The lit sign of a kiosk is a plastic board, 20 mm thick and about 980 mm long, that stands upright on a sheet metal roof. It is fitted on site, and one part must hold it up from behind.

Datum: a line 480 mm from the board's left end as seen from the front, from which x runs to the right; the roof's surface; and the board's back face.
- The board has M5 threaded holes 30 mm above the roof at x = -400, -150, 100 and 400.
- The roof is 1.5 mm sheet, with 3.3 mm pilot holes for 4.2 mm screws 32 mm behind the board at x = -380, 0 and 380.
- The board is at least 110 mm high along its length; the part should not show above it.
- The sign weighs about 6 kg. Someone may push its top, 335 mm above the roof, with 50 N.
- The screws must be reachable from behind and above.
- Indoors, dusted and wiped.
- Yearly need: 200.

Both rows of screws can be served by a single angle, so the part is one strip of 3 mm stainless sheet, laser cut and folded once. It is 860 mm long, which takes the outer board screws with 30 mm to spare at each end. Both legs are 48 mm, so the upright stays well below the board's top.

A 50 N push at 335 mm gives about 17 N m. Spread along the fold, 860 x 3.04² / 6 = 1,325 mm³, that is 13 MPa. The roof screws are the weaker point. When the sign is pushed backward it pivots on the angle's rear edge, 16 mm behind them, so the three share about 1,050 N, or 350 N each in 1.5 mm sheet. A pull test should confirm that.

The upright has four 5.5 mm holes and the base three of 4.5 mm, which leaves some play for fitting on site.

CAD program (CadQuery, mm):

```python
"""Sign foot, drawn as seen from the front: y is the height above the roof, z = 0 the board's back face, and the base runs back toward -z."""

import cadquery as cq

PLATE = 3.04
BEND = {PLATE: 4}  # inside bend radius of each gauge
CLEAR = {4: 4.5, 5: 5.5}
SIGN_SCREWS = (-400, -150, 100, 400)
SIGN_BOLTS = (-380, 0, 380)

part = (
    cq.Workplane("YZ")
    .polyline([(0, 0), (48, 0), (48, -PLATE), (PLATE, -PLATE), (PLATE, -48), (0, -48)])
    .close()
    .extrude(430, both=True)
)
part = part.edges(cq.selectors.NearestToPointSelector((0, PLATE, -PLATE))).fillet(BEND[PLATE])
part = part.edges(cq.selectors.NearestToPointSelector((0, 0, 0))).fillet(BEND[PLATE] + PLATE)

part = (
    part.copyWorkplane(cq.Workplane("XY"))
    .pushPoints([(x, 30) for x in SIGN_SCREWS])
    .hole(CLEAR[5])
    .copyWorkplane(cq.Workplane("XZ"))
    .pushPoints([(x, -32) for x in SIGN_BOLTS])
    .hole(CLEAR[4])
)

result = part
```
